Four of these hold a 38 kg built-in oven 10 mm above a cabinet shelf, 240,000 a year in all. Each is fixed from below by one 4.2 mm tapping screw, with an 8 mm head 3.5 mm high, into a 0.8 mm steel base; a 3.3 mm hole lies 10 mm behind the screw. The base's upright side fold is 13.4 mm outward of the screw and the cabinet wall 19 mm. When someone leans on the open door, a front foot takes about 260 N, and the foot must not turn as its screw is driven.

At 240,000 a year a moulded foot is cheap, and glass-filled nylon (PA6-GF30) stays stiff under steady load. The foot is a square cup, 32 mm wide and 10 mm high, open toward the shelf, with 2 mm walls and roof and 1 degree of draft.

The screw's head hides in the cup. It bears on the roof 8 mm up and ends 4.5 mm above the shelf, so it cannot scratch it.

The width brings the outer wall close under the base's side fold, where the load comes down, and still leaves 3 mm to the cabinet. The rim offers about 230 mm², so 260 N presses with only 1.1 MPa.

A 3 mm peg, 2 mm tall, stands in the base's second hole and keeps the foot square while the screw is tightened.

The part in OpenSCAD (millimetres):

```openscad
// Foot.

$fn = 96;

WALL = 2;
DRAFT = 1;
CLEAR = 4.8;
FOOT_W = 32;
FOOT_H = 10;
PEG_D = 3;
PEG_OUT = 10;
EPS = 0.01;

// Hulls a w x h block from a round child set at each corner of radius r.
module rounded(w, h, r) {
    hull()
        for (x = [-1, 1], y = [-1, 1])
            translate([x * (w / 2 - r), y * (h / 2 - r), 0])
                children();
}

// A moulded pocket: drafted, and rounded at its end.
// It starts EPS below z = 0 to open the face there.
module drafted(w, h, corner, depth, r = 0.6) {
    steps = 24;
    cz = depth - r;
    cx = corner - cz * tan(DRAFT) - r / cos(DRAFT);

    rounded(w, h, corner)
        rotate_extrude()
            polygon(concat(
                [[0, -EPS], [corner + EPS * tan(DRAFT), -EPS]],
                [for (i = [0:steps])
                    let (a = DRAFT + (90 - DRAFT) * i / steps)
                    [cx + r * cos(a), cz + r * sin(a)]],
                [[0, depth]]
            ));
}

// stands in the base against turning
module peg() {
    translate([0, PEG_OUT, FOOT_H - EPS])
        cylinder(d = PEG_D, h = WALL + EPS);
}

module foot() {
    difference() {
        rounded(FOOT_W, FOOT_W, 4)
            cylinder(r1 = 4, r2 = 4 - FOOT_H * tan(DRAFT), h = FOOT_H);
        drafted(FOOT_W - 2 * WALL, FOOT_W - 2 * WALL, 2, FOOT_H - WALL);
        translate([0, 0, FOOT_H - WALL - EPS])
            cylinder(d = CLEAR, h = WALL + 2 * EPS);
    }
    peg();
}

foot();
```
